- Six carry three sliding shelves in a clear cabinet, three on each side; 18,000 a year.
- Users move them to other levels without tools.
- Datum: line through the seats, and the shelf's underside.
- Rear seat: a socket 5.2 mm square and 12 mm deep, its floor 4 mm below the datum plane.
- Front seat: a cradle 5.2 mm wide and 9 mm deep, open at the top, with its floor at the same height.
- Socket and cradle are 317 mm apart, face to face.
- Shelf: 264 mm wide, 4 mm thick; its edge runs 1 mm inboard of the line through the seats, and must be guided sideways. A rib beneath it runs 8.8 mm inboard.
- Outboard, parts of the cabinet begin 6 mm from the line.
- Load: 25 N spread along the length, or all of it at the front end when the shelf is drawn out.
- Washed in water; 5 to 40 °C.

A beam must drop into two seats, guide a shelf and fit either side. At 18,000 a year it is injection-moulded, in clear PC, which is stiff and doesn't hide the ware.

- Both ends are alike, so turning it end for end makes a left one of a right one.
- The pegs are 4.5 x 4 mm and 8 mm long, and enter 7 mm. With 25 N at the tip, a peg sees 25 x 8 / 12 = 17 MPa. Its sloping tip leads the shelf up.
- The shelf lies on a flange 9 mm wide and 4 mm thick. A fence 4 mm high guides it with 1 mm of play, and has lead-ins at both ends.
- A web 2.4 mm thick reaches 8 mm below the flange. The bending moment is 25 x 323 / 8 = 1009 N mm, which gives about 10 MPa at its edge.
- The body is 315 mm long. Its ends stop against socket and cradle, with 1 mm of play at each.

The model, in build123d:

```python
"""Runner. Its pegs' middle on x = 0, the shelf on z = 0, the wall toward +x; turned end for end, it serves the other side."""

from build123d import *

DEPTH = 380
WALL = 3
DRAFT = 0.5
LEAD = 1
DOOR_T = 30
DOOR_GAP = 2
FRONT_Y = DOOR_T + DOOR_GAP
CRADLE_D = 9  # for the runners' front pegs
BACK_SINK = 4
SOCKET_X = 133
SOCKET_D = 12
BOX_Y0, BOX_Y1 = FRONT_Y + WALL, DEPTH - BACK_SINK - WALL  # between the frames' faces
SHELF_W = 264
SHELF_RIB = 2.4
RUNNER_W, RUNNER_T, RUNNER_H, FENCE_H = 9, 4, 12, 4  # a loose pair under each shelf, which moves with it to any level
PEG_W, PEG_L, RUNNER_PLAY, FENCE_LEAD = 4.5, 8, 1, (1, 8)  # the play is at each end, and at each side of the shelf
RUNNER_Y0, RUNNER_Y1 = BOX_Y0 + CRADLE_D + RUNNER_PLAY, BOX_Y1 - SOCKET_D - RUNNER_PLAY
RUNNER_L = RUNNER_Y1 - RUNNER_Y0


def level(z):
    return Plane.XY.offset(z)


back, end = PEG_W / 2, RUNNER_L / 2
fence = SHELF_W / 2 + RUNNER_PLAY - SOCKET_X
with BuildPart() as runner:
    with BuildSketch(level(-RUNNER_T)) as plan:
        Rectangle(PEG_W, RUNNER_L + 2 * PEG_L)
        with Locations((back - RUNNER_W / 2, 0)):
            Rectangle(RUNNER_W, RUNNER_L)
        fillet(plan.vertices(), LEAD)
    extrude(amount=RUNNER_T, taper=DRAFT)
    # The pegs' tips slope, to lead the shelf up
    with BuildSketch(Plane.YZ), Locations((end + PEG_L, 0)):
        Polygon((0, 0), (-PEG_L / 2, 0), (0, -RUNNER_T / 2), align=None)
    ramp = extrude(amount=PEG_W, both=True, mode=Mode.PRIVATE)
    with PolarLocations(0, 2):
        add(ramp, mode=Mode.SUBTRACT)
    # Fence that guides the shelf, with a lead-in at each end
    with BuildSketch(level(-RUNNER_T)):
        Polygon((back, 0), (back, end), (fence + FENCE_LEAD[0], end), (fence, end - FENCE_LEAD[1]), (fence, 0), align=None)
        mirror(about=Plane.XZ)
    extrude(amount=RUNNER_T + FENCE_H, taper=DRAFT)
    # Web, whose ends stop against socket and cradle
    with BuildSketch(level(-RUNNER_T)):
        Rectangle(SHELF_RIB, RUNNER_L)
    extrude(amount=RUNNER_T - RUNNER_H, taper=DRAFT)

result = runner.part
```
